Wanted: the rear half of a cover round a robot's elbow; a front half meets it on the middle plane. The datum is the elbow axis, with the arm hanging.
- The cover turns with the joint's drive, a 68 mm round case on the axis that shows on the right; on the left its slimmer end shows.
- It swings -10 to 130 degrees in a slot of the upper arm, 51 mm wide, with 39.5 mm of radius round the axis.
- Below, it must meet the forearm's round end, 71 mm in diameter and 62.5 below the axis. The forearm turns against it.
- The frame inside has an M3 thread in a face 15 behind the axis, 46 below it and 2 to the right.
- The drive is already in place when the cover goes on.
- It gets knocked, and must come off for repair. 300 a year.

The drive can't be threaded through a closed cover, so the halves close round it, and with 300 a year of a shape like this I print it in PA12, then fill and paint it. Nylon takes knocks without cracking.

The body is a barrel of 38 mm radius, 49 wide, so it runs 1 mm clear of the slot's sides and 1.5 clear of its round. Each side has a 71 mm hole, which on the right is 1.5 mm clear of the drive's case. Below, the barrel flows into a cone that ends 71 mm across and 1 mm short of the forearm, which leaves an even gap as that turns.

The barrel's wall is 2 mm. One M3 screw, sunk in a boss, holds this half to the frame. Two 2.2 mm tapping screws pull the front half to it, and small pads bridge the 0.5 mm seam there, so that the screws come up tight without bending the wall.

Below the barrel, a room set in by 2 mm sideways only, and straight for the first 2.5 mm above the rim, would leave the cover too thin to be knocked: 1.5 mm on the cone's flank, only 0.85 in a line round the rim, 59 below the axis, and nothing at the barrel's two lower corners. So the room in the cone is 62 mm across from the rim up to 58 below the axis, and narrows to 42 at 47 below; the barrel's room ends 54 below the axis, 2 above its underside. That leaves 2.2 mm on the flank, more round the rim and 2 at the corners. The front half needs the same room, which I ask of its designer.

The M3 screw's boss is 10 mm round a 6.5 mm hole for the head, which leaves 1.75 mm. That tube alone ties the cover to the frame, and a boss of 8 mm would leave it only 0.75.

The part in CadQuery (millimetres):

```python
"""Elbow rear cover."""

import math
import cadquery as cq

FOREARM_SEAM = 62
LIMB_WALL = 2.0
SEAM = 0.5
BOSS, BOSS_FLOOR = 10, 3
FAR = 400

CLEARANCE = {2.2: 2.6, 3: 3.4}
COUNTERBORE = {2.2: 5, 3: 6.5}

ARM_CASE = 68  # diameter of the reducer
ARM_SEAT = -24  # rear of the housing's flange
ARM_BLOCK = 30  # half width
ELBOW_BARREL = 38
ELBOW_HALF = 24.5

ELBOW_RING, ELBOW_RING_T, ELBOW_STEM = -ARM_BLOCK - ARM_SEAT, 8, 15
ELBOW_COVER_SCREWS = [(ELBOW_RING + ELBOW_RING_T / 2, -46)]
ELBOW_SEAM_SCREWS = [(-14, -46), (16, -50)]


def rods(points, diameter, y0, y1):
    """Rods along y, from y0 to y1, at points (x, z)."""
    return (
        cq.Workplane("XZ", origin=(0, y0, 0))
        .pushPoints(points)
        .circle(diameter / 2)
        .extrude(y0 - y1)
    )


def turned(corners):
    """Corners (radius, z) revolved."""
    return cq.Workplane("XZ").polyline(corners).close().revolve(360, (0, 0, 0), (0, 1, 0))


def shape(less):
    """The barrel and its straight flanks, smaller by less all round."""
    radius, y, z = ELBOW_BARREL - less, 25 - less, less - 56
    angle = math.atan2(z, y) + math.acos(radius / math.hypot(y, z))
    u, v = radius * math.cos(angle), radius * math.sin(angle)
    return (
        cq.Workplane("YZ")
        .moveTo(y, z)
        .lineTo(u, v)
        .threePointArc((0, radius), (-u, v))
        .lineTo(-y, z)
        .close()
        .extrude(ELBOW_HALF - less, both=True)
    )


elbow_cone = turned([
    (0, -FOREARM_SEAM + SEAM),
    (35.5, -FOREARM_SEAM + SEAM),
    (34, -58),
    (ELBOW_HALF - 0.5, -47),
    (0, -47),
])

# the room in the cone, whose wall it leaves over 2 thick
funnel = turned([(0, -FOREARM_SEAM - 1), (31, -FOREARM_SEAM - 1), (31, -58), (21, -47), (0, -47)])
room = (
    shape(LIMB_WALL)
    .union(funnel)
    .cut(rods(ELBOW_COVER_SCREWS, BOSS, ELBOW_STEM, ELBOW_STEM + 150))
    .cut(rods(ELBOW_SEAM_SCREWS, 7, -150, 150))
)

elbow_wall = (
    shape(0)
    .union(elbow_cone)
    .cut(room)
    .cut(cq.Workplane("YZ").circle((ARM_CASE + 3) / 2).extrude(FAR, both=True))
)

# The rear half, with pads that bridge the seam so that the screws come tight
front = cq.Workplane("XZ", origin=(0, SEAM / 2, 0)).rect(2 * FAR, 2 * FAR).extrude(FAR)
cover = elbow_wall.cut(front).union(rods(ELBOW_SEAM_SCREWS, 6, -SEAM / 2, SEAM / 2 + 1))

# Screw holes, sunk from the rear
for points, d, face in [(ELBOW_SEAM_SCREWS, 2.2, -SEAM / 2), (ELBOW_COVER_SCREWS, 3, ELBOW_STEM)]:
    seat = face + BOSS_FLOOR
    cover = cover.cut(rods(points, CLEARANCE[d], face, seat))
    cover = cover.cut(rods(points, COUNTERBORE[d], seat, seat + 150))

result = cover
```
